A floor-standing dough mixer has a box base of 4 mm mild-steel sheet, open below. This part crosses the opening at each end and passes the machine's weight to two levelling feet.

Datum: the machine's centreline (x) and the inner face of the base's end plate (y).

- Side walls: inner faces at x = ±163 mm.
- Feet: M12 studs at x = ±139, y = 24, adjustable in height and locked by a nut from below.
- Bottom cover: its flange lies against the underside from y = 31 inward, held by M6 screws at x = ±100, y = 42. From x = ±122 outward it is cut back to y = 39, to clear the feet's lock nuts.
- Worst load on one foot: 1.7 kN upward, with someone leaning on the machine.
- Flour dust and wet wiping.
- 2,000 a year.

The load comes in only 24 mm from the side wall, so this is a short, stiff bracket more than a beam. I make it a flat bar of S235, 326 x 50 x 8 mm, laser-cut, tapped, welded to the side walls, and powder coated with the base.

Taking the foot as a cantilever from the side wall, 1.7 kN x 24 mm is 41 N m. The section of 50 x 8 mm has 533 mm³, which gives 77 MPa, about a third of yield.

The 8 mm also gives the M12 studs four and a half turns of thread, and the lock nut takes out the play. The width follows from the cover screws: at y = 42 their centres keep 8 mm to the free edge. All four threads are plain through holes, so the bar can be tapped flat before welding and the same piece fits both ends.

The part in CadQuery (millimetres):

```python
"""Foot bar."""

import cadquery as cq

WALL = 4
PLATE = 8
BASE_W = 334
INSIDE = BASE_W / 2 - WALL
FOOT_X, FOOT_Y = 139, 24
BAR_W = 50
BAR_SCREW = (100, 42)


def pair(*places):
    return [(s * x, y) for x, y in places for s in (-1, 1)]


result = (
    cq.Workplane("XY")
    .rect(2 * INSIDE, BAR_W)
    .extrude(PLATE)
    .translate((0, BAR_W / 2, 0))
    .cut(cq.Workplane("XY").pushPoints(pair((FOOT_X, FOOT_Y))).circle(12 / 2).extrude(PLATE))
    .cut(cq.Workplane("XY").pushPoints(pair(BAR_SCREW)).circle(6 / 2).extrude(PLATE))
)
```
